A rubber hose of 10 mm bore carries the exhaust from a bench autoclave. Laboratory staff push it onto this nozzle by hand, and it must not slide off while air and steam pass at up to 140 °C. The chamber behind it works at 2.7 bar.

The nozzle stands out sideways from a 316L cock and stays there for good, steam-tight. Measure from the flat on the cock and the port's axis. The cock is 16 mm round there with flats 14 mm apart, so the flat is only 7.7 mm wide. The port is 8 mm across for 2.5 mm, then narrows to 5 mm. The cock's inlet is 4 mm, and the nozzle must not throttle it. Below, the cock's hexagon begins 7.5 mm from the axis and sticks out 2.8 mm past the flat. Above, the knob's rim is 10.5 mm from the axis.

The outside is visible and wiped clean. We need 2,000 a year.

A 10 mm hose has to go on by hand and stay on. The tip is 9.5 mm, so the hose starts easily. Three barbs then rise to 11.5 mm and stretch it by 15%. Each has a long slope toward the tip and a steep back, 0.9 mm long, so pushing on is easier than pulling off. The barbs alone are not enough for steam. If the hose kinks or blocks, the full 2.7 bar acts on 11.5 mm and pushes it off with 28 N, and hot, wet rubber can't be trusted to hold that. So a spring clip of stainless wire holds the hose, of the kind that is squeezed open by hand, and the autoclave is supplied with one to fit the hose's outside. It is at most 5 mm wide and sits in the dip behind the barb nearest the tip, clear of the knob. To come off, the hose must push the clip up that barb's back, which rises 0.75 mm in 0.9 mm. Even with no friction, the clip holds 28 N if it presses inward with 34 N all round, which is a pull of 5.4 N in its wire. Any clip that takes a firm squeeze to open pulls harder than that.

The part is turned from 316L, like the cock, and silver soldered into it. The spigot is 7.9 mm across in the 8 mm port, which leaves 0.05 mm all round for the solder to creep in. It is 2.3 mm long, so the flange meets the flat before the spigot bottoms.

That flange is 14 mm across and 3 mm thick. It sets the depth and clears the hexagon below by 0.5 mm. It is wider than the flat, so it bears only above and below the port. At each side a wedge-shaped gap is left behind it, 3.1 mm wide at the rim; a fillet of solder fills the root of that gap, so that it can be wiped clean.

The bore is 5 mm: 19.6 mm² against 12.6 mm² at the cock's inlet, so it does not throttle. The wall is still 2.25 mm at the tip. It is polished for wiping.

The model, in OpenSCAD:

```openscad
// Hose nozzle.

$fn = 96;
eps = 0.01;

spigot_d = 8;
spigot_l = 2.5;
nozzle_bore = 5;
nozzle_l = 24;  // barbs for a hose of 10 bore, with a spring clip behind the last

// [diameter, z] up the outside
nozzle = [
    [spigot_d - 0.1, 0.2 - spigot_l], [spigot_d - 0.1, 0], [14, 0], [14, 3], [10, 5],
    for (z = [6, 12, 18]) each [[10, z], [11.5, z + 0.9]],
    [9.5, nozzle_l]
];

module revolved(profile) {
    rotate_extrude()
        polygon([
            [0, profile[0][1]],
            for (p = profile) [p[0] / 2, p[1]],
            [0, profile[len(profile) - 1][1]]
        ]);
}

difference() {
    revolved(nozzle);
    translate([0, 0, -spigot_l])
        cylinder(d = nozzle_bore, h = spigot_l + nozzle_l + eps);
}
```
